Two of these hold a router's spindle, a smooth 80 mm cylinder, upright in front of a column. Taking the spindle's axis as datum, the column's flat face is 60 mm wide and 59 mm behind. Two angle brackets on that face have 5.5 mm holes 20 mm either side of centre and 47 mm behind the axis. A separate bar closes the front; its rear face is 30.5 mm ahead of the axis, with 5.5 mm holes 43 mm either side. Beside the column, screw heads stand 0.5 mm in front of its face, 36 to 44 mm from centre, and the piece moves past them. The lower one takes about 105 N sideways from the cutter. The spindle goes in from above and must come out for service. Chips and dust are constant; 120 are made yearly.

Grip comes from the bore's fit, so the piece is milled from 15 mm thick aluminium with the bore finished to 80.04 mm, then anodised.

- **Split ahead of the axis:** the body ends 29.5 mm in front of it, 1 mm short of the bar. It wraps more than half the spindle, which can't fall forward while the bar is off. Tightening pulls the bar onto the spindle, so the body needn't flex to close. The bore's top edge is chamfered for entry.
- **Bar screws:** blind M5 at ±43 mm, drilled 18 mm deep. They stop about 11 mm before the axis, because at the bore's widest point only 0.5 mm of wall would remain.
- **Back:** 60 mm wide against the column. Beyond that it steps forward by 5 mm, so the clamp passes the screw heads with about 4 mm to spare.
- **Hangers:** two M5 threads match the brackets. The nearest wall to the bore is 8.6 mm.

CAD program (CadQuery, mm):

```python
"""Spindle clamp."""

import math
import cadquery as cq

CELL = 20
HOLE = {"M5": 5}
ANGLE_HOLE = 12
LEAD_IN = 0.3
COL_W = 3 * CELL
SPINDLE_D = 80
SPINDLE_OFF = 59                # axis from the face of the column
CLAMP_W, CLAMP_T, CLAMP_SPLIT, CLAMP_GAP = 104, 15, 30, 1
CLAMP_BORE = SPINDLE_D + 0.04
CLAMP_SCREW, CLAMP_TAP, CLAMP_DRILL, CLAMP_RELIEF = 43, 15.5, 18, 5
CLAMP_HANGERS = [(s * CELL, SPINDLE_OFF - ANGLE_HOLE) for s in (-1, 1)]
CLAMP_FACE = CLAMP_GAP / 2 - CLAMP_SPLIT        # the body's face at the split


def both_halves(half):
    return half + [(-x, y) for x, y in half[::-1]]


def blind_tapped(size, thread, drilled):
    """What drill and tap take out under z = 0, with the point of a 140 degree drill."""
    r = (size - {3: 0.5, 4: 0.7, 5: 0.8}[size]) / 2
    return turned([(0, 0), (size / 2, 0), (size / 2, -thread), (r, -thread), (r, -drilled), (0, -drilled - r * math.tan(math.radians(20)))])


def turned(outline):
    """A round piece from its half section (radius, z)."""
    return cq.Workplane("XZ").polyline(outline).close().revolve(360, (0, 0, 0), (0, 1, 0))


# The body behind the split, about the spindle's axis
half = [(CLAMP_W / 2, CLAMP_FACE), (CLAMP_W / 2, SPINDLE_OFF - CLAMP_RELIEF), (COL_W / 2 + CLAMP_RELIEF, SPINDLE_OFF - CLAMP_RELIEF), (COL_W / 2, SPINDLE_OFF)]
clamp = cq.Workplane("XY").polyline(both_halves(half)).close().extrude(CLAMP_T)
clamp = (
    clamp.edges("|Z")
    .filter(lambda e: abs(e.Center().x) > CLAMP_W / 2 - 1 and e.Center().y > 0)
    .fillet(4)
)
clamp = (
    clamp.edges("|Z")
    .filter(lambda e: abs(abs(e.Center().x) - COL_W / 2 - CLAMP_RELIEF) < 0.01)
    .fillet(8)
)

# Bore, with its sharp ends at the split rounded and a lead-in at the top
clamp = clamp.cut(cq.Workplane("XY").circle(CLAMP_BORE / 2).extrude(CLAMP_T))
clamp = (
    clamp.edges("|Z")
    .filter(lambda e: abs(e.Center().x) < CLAMP_BORE / 2 and e.Center().y < -1)
    .fillet(0.8)
)
clamp = clamp.cut(turned([
    (0, CLAMP_T),
    (CLAMP_BORE / 2 + LEAD_IN, CLAMP_T),
    (CLAMP_BORE / 2 - 1, CLAMP_T - 1 - LEAD_IN),
    (0, CLAMP_T - 1 - LEAD_IN),
]))

clamp = (
    clamp.faces(">Z").workplane(origin=(0, 0, 0))
    .pushPoints(CLAMP_HANGERS)
    .hole(HOLE["M5"])
)

# Screw holes from the split
tapped = blind_tapped(5, CLAMP_TAP, CLAMP_DRILL).rotate((0, 0, 0), (1, 0, 0), 90)
for s in (-1, 1):
    clamp = clamp.cut(tapped.translate((s * CLAMP_SCREW, CLAMP_FACE, CLAMP_T / 2)))

result = clamp
```
